If the control fails, this lug ends the turn of a robot's column by running into a steel dog on the fixed base. It fastens under the column's disc, which has 34 mm of cast aluminium there out to 224 mm from the turning axis, thins to 17 mm at its rim, at 238 mm, and may be pocketed and tapped. A fixed sheet drum of 213 mm radius ends 4 mm below the disc. The dog stands outside it, 218 to 242 mm from the axis, on a pivot 6 mm to one side of the plane through the axis. Tipped over at 34°, its top is 14 mm below the disc, and it pushes back sideways with 41 kN. The dog is replaced after a blow; the lug should survive. 300 a year.

The lug has to reach over the drum and down outside it, so it is an L: a flat tail under the disc and a nose at 218 to 238 mm radius, 5 mm clear of the drum. The nose ends 30 mm below the disc and overlaps the tipped dog by 16 mm.

The leaning dog bears on the nose's lower edge, 27.5 mm below the tail. The nose is 20 by 26 mm there, so the stress is 41,000 × 27.5 / (20 × 26² / 6) = 500 MPa, or 540 with the rounded corners. Plain structural steel would bend; tempered 42CrMo4 yields at roughly 700 MPa.

The tail is 16.5 mm thick. Let 14 mm into the disc, it clears the drum's top by 1.5 mm. Three M10 screws hold it, their heads sunk 10 mm so that nothing hangs below. Its centre line is offset 6 mm to match the dog's pivot. It is milled from tempered bar, so no hardening follows to distort it.

CAD program (build123d, mm):

```python
"""Stop lug, as it hangs: the turning axis is x = y = 0, and the disc's underside lies at z = 398."""

import math
from collections import namedtuple
from build123d import *

PX = (1, 0, 0)
PY = (0, 1, 0)
PZ = (0, 0, 1)
NZ = (0, 0, -1)
Flat = namedtuple("Flat", "name way level corners rise")  # all that stands up to rise over the floor is milled away
Bore = namedtuple("Bore", "name way level centre steps")  # steps of (diameter, depth), with a lead-in chamfer
Holes = namedtuple("Holes", "name way level points d depth kind sink fine", defaults=("drill", None, None))  # drill, ream, ream blind, tap or tap through; fine: a fine pitch
PITCH = {3: 0.5, 4: 0.7, 5: 0.8, 6: 1, 8: 1.25, 10: 1.5, 12: 1.75, 16: 2, 20: 2.5}
CLEAR = {3: 3.4, 4: 4.5, 5: 5.5, 6: 6.6, 8: 9, 10: 11, 12: 13.5, 16: 17.5, 20: 24}
LEAD_IN = 0.5


def polar(r, angle, centre=(0, 0)):
    return centre[0] + r * math.cos(math.radians(angle)), centre[1] + r * math.sin(math.radians(angle))


def grid(us, vs):
    return [(u, v) for u in us for v in vs]


def oblong(u0, u1, v0, v1, r=0):
    return [(u0, v0, r), (u1, v0, r), (u1, v1, r), (u0, v1, r)]


def spot(way, level, u=0, v=0):
    point = [u, v]
    point.insert([abs(c) for c in way].index(1), level)
    return Vector(*point)


def facing(way, level, u=0, v=0):
    """A place on a face, with z along way."""
    return Location(Plane(spot(way, level, u, v), x_dir=PY if way[0] else PX, z_dir=way))


def pitch_of(holes):
    return holes.fine or PITCH.get(holes.d)


FLOOR = Location()
DISC_R = 238
STOP_Y = 6
LUG_X = (152, 218, DISC_R)
LUG_W = 26
LUG_Z = (368, 395.5, 412)
LUG_SCREWS = grid((164, 184, 204), [-STOP_Y])  # distances from the turning axis, on the lug's centre line


def outline(way, level, corners):
    """A flat face. A list holds corners (u, v, fillet), or one circle; a tuple holds circles on a line, or in a closed round, which the face wraps."""
    at = lambda p: spot(way, level, p.X, p.Y)
    if len(corners) == 1:
        return Face(Wire.make_circle(corners[0][2], Plane(facing(way, level, *corners[0][:2]))))
    if isinstance(corners, tuple):
        circles, turns = list(corners[:-1] if corners[0] == corners[-1] else corners + corners[-2:0:-1]), []
        leave = [math.atan2(b[1] - a[1], b[0] - a[0]) - math.acos((a[2] - b[2]) / math.dist(a[:2], b[:2])) for a, b in zip(circles, circles[1:] + circles[:1])]
        for k, (u, v, r) in enumerate(circles):
            sweep = (leave[k] - leave[k - 1]) % math.tau
            turns.append([Vector(*polar(r, math.degrees(leave[k - 1] + f * sweep), (u, v))) for f in (0, 0.5, 1)])
    else:
        points, turns = [Vector(*c[:2]) for c in corners], []
        for k, p in enumerate(points):
            r = corners[k][2] if len(corners[k]) > 2 else 0
            a, b = (points[k - 1] - p).normalized(), (points[(k + 1) % len(points)] - p).normalized()
            half = math.radians(a.get_angle(b)) / 2
            if r > 0:
                turns.append([p + a * (r / math.tan(half)), p + (a + b).normalized() * (r / math.sin(half) - r), p + b * (r / math.tan(half))])
            else:
                turns.append([p - a * r, p - b * r] if r else [p])  # a negative fillet is a chamfer
    edges = []
    for turn, following in zip(turns, turns[1:] + turns[:1]):
        if len(turn) > 1:
            edges.append((Edge.make_three_point_arc if len(turn) == 3 else Edge.make_line)(*map(at, turn)))
        if (following[0] - turn[-1]).length > 1e-6:
            edges.append(Edge.make_line(at(turn[-1]), at(following[0])))
    face = Face(Wire(edges))
    return face if face.normal_at().dot(Vector(way)) > 0 else -face


def prism(way, start, end, corners, taper=0, mode=Mode.ADD):
    """An outline extruded from the coordinate start to end, narrowing by taper degrees."""
    toward = tuple(abs(c) * (1 if end > start else -1) for c in way)
    return extrude(outline(toward, start, corners), abs(end - start), dir=toward, taper=taper, mode=mode)


def turned(profile, at=FLOOR, mode=Mode.ADD):
    """A profile of (radius, z, fillet) revolved about the z axis of at."""
    return revolve(at * outline(PY, 0, profile), Axis(at), mode=mode)


def hole_profile(holes):
    r, depth = holes.d / 2, holes.depth
    mouth = [(holes.sink[0] / 2, 0), (holes.sink[0] / 2, -holes.sink[1]), (r, -holes.sink[1])] if holes.sink else [(r, 0)]
    if holes.kind not in ("tap", "ream blind"):
        return [(0, 0), *mouth, (r, -depth), (0, -depth)]
    core, drilled = (r - pitch_of(holes) / 2, depth + 3 * pitch_of(holes)) if holes.kind == "tap" else (r, depth + 2)
    return [(0, 0), *mouth, *[(r, -depth), (core, -depth)] * (core < r), (core, -drilled), (0, -drilled - core * math.tan(math.radians(20)))]


def bore_profile(bore):
    profile, top = [(0, 0)], 0
    for d, depth in bore.steps:
        profile += [(d / 2 + LEAD_IN, -top), (d / 2, -top - LEAD_IN), (d / 2, -depth)] if top < 30 else [(d / 2, -top), (d / 2, -depth)]
        top = depth
    return [*profile, (0, -top)]


def machine(cuts):
    """Takes flats, bores and holes out of the piece in hand."""
    for cut in cuts:
        slant, cut = cut if len(cut) == 2 else (FLOOR, cut)
        if isinstance(cut, Flat):
            prism(cut.way, cut.level, cut.level + sum(cut.way) * cut.rise, cut.corners, mode=Mode.SUBTRACT)
        elif isinstance(cut, Bore):
            turned(bore_profile(cut), facing(cut.way, cut.level, *cut.centre), Mode.SUBTRACT)
        else:
            hole = turned(hole_profile(cut), mode=Mode.PRIVATE)
            add([slant * facing(cut.way, cut.level, *p) * hole for p in cut.points], mode=Mode.SUBTRACT)


LUG_OUTLINE = [(x, y - STOP_Y, r) for x, y, r in ((LUG_X[0], -LUG_W / 2, 9), (LUG_X[2], -LUG_W / 2, 6), (LUG_X[2], LUG_W / 2, 6), (LUG_X[0], LUG_W / 2, 9))]
LUG_CUTS = [Holes("screws", NZ, LUG_Z[1], LUG_SCREWS, CLEAR[10], LUG_Z[2] - LUG_Z[1], sink=(18, 10)),
            Flat("tail", NZ, LUG_Z[1], oblong(LUG_X[0] - 14, LUG_X[1], -STOP_Y - 30, 30 - STOP_Y, 11), LUG_Z[1] - LUG_Z[0])]

with BuildPart() as p:
    prism(PZ, LUG_Z[0], LUG_Z[2], LUG_OUTLINE)
    machine(LUG_CUTS)

result = p.part
```
